Each planet gear in our gearbox turns on two needle cages, and something has to keep them at the gear's two ends so that it can't tilt. The gear is 29.6 mm wide and bored 22.02 mm. It runs on a fixed 16 mm pin. Each cage is 12 mm wide with 3 mm needles, and thrust washers close both ends. Pin and bore are ground raceways, which the new part mustn't mark. The gear turns at up to 1,067 rpm on its pin, in oil. The part carries no radial load; it only meets the cages' end faces. There are three gears in a gearbox, so 1,200 pieces a year.

A plain ring does this. Its width follows from the gear: 29.6 - 2 x 12 = 5.6 mm.

The bore is 16.25 mm and the outside 21.5 mm, which leaves 0.12 mm to the pin and 0.26 mm to the gear on each side. The ring therefore floats and carries nothing, yet its faces still cover most of the needles' height. Chamfers of 0.3 mm on all four edges keep sharp corners off the raceways.

It rubs on the cages for the gearbox's whole life, so it is 100Cr6, hardened through. Turning and parting from bar gives both faces and both diameters at once, and tumbling takes off the last burrs.

CAD program (build123d, mm):

```python
"""Needle spacer. Keeps the two cages at the ends of a planet."""

import math
from build123d import *

MOUTH = 0.3
PLANET_W = 29.6
PIN_D = 16
CAGE_W = 12
SPACER_W = PLANET_W - 2 * CAGE_W
SPACER_OUTSIDE = [(21.5, 0, MOUTH), (21.5, SPACER_W, MOUTH)]
SPACER_INSIDE = [(PIN_D + 0.25, 0, MOUTH), (PIN_D + 0.25, SPACER_W, MOUTH)]


def chamfered(corners, before, after):
    """(r, z) points of a turned contour given as (diameter, z, chamfer); before and after are its neighbours."""
    points = [(c[0] / 2, c[1]) for c in (before, *corners, after)]
    out = []
    for k, corner in enumerate(corners, 1):
        r, z = points[k]
        if len(corner) < 3:
            out.append((r, z))
            continue
        along, across = corner[2] if isinstance(corner[2], tuple) else (corner[2], corner[2])
        for r1, z1 in (points[k - 1], points[k + 1]):
            out.append((r + math.copysign(across, r1 - r), z) if z1 == z else (r, z + math.copysign(along, z1 - z)))
    return out


def contours(outside, inside=None):
    """Outer and inner contour of a turned piece, each from front to rear."""
    inside = inside or [(0, outside[0][1]), (0, outside[-1][1])]
    return chamfered(outside, inside[0], inside[-1]), chamfered(inside, outside[0], outside[-1])


def half_section(outside, inside=None):
    outer, inner = contours(outside, inside)
    with BuildSketch(Plane.XZ) as sketch:
        with BuildLine():
            Polyline(*outer, *inner[::-1], close=True)
        make_face()
    return sketch.sketch


with BuildPart() as piece:
    revolve(half_section(SPACER_OUTSIDE, SPACER_INSIDE), Axis.Z)

result = piece.part
```
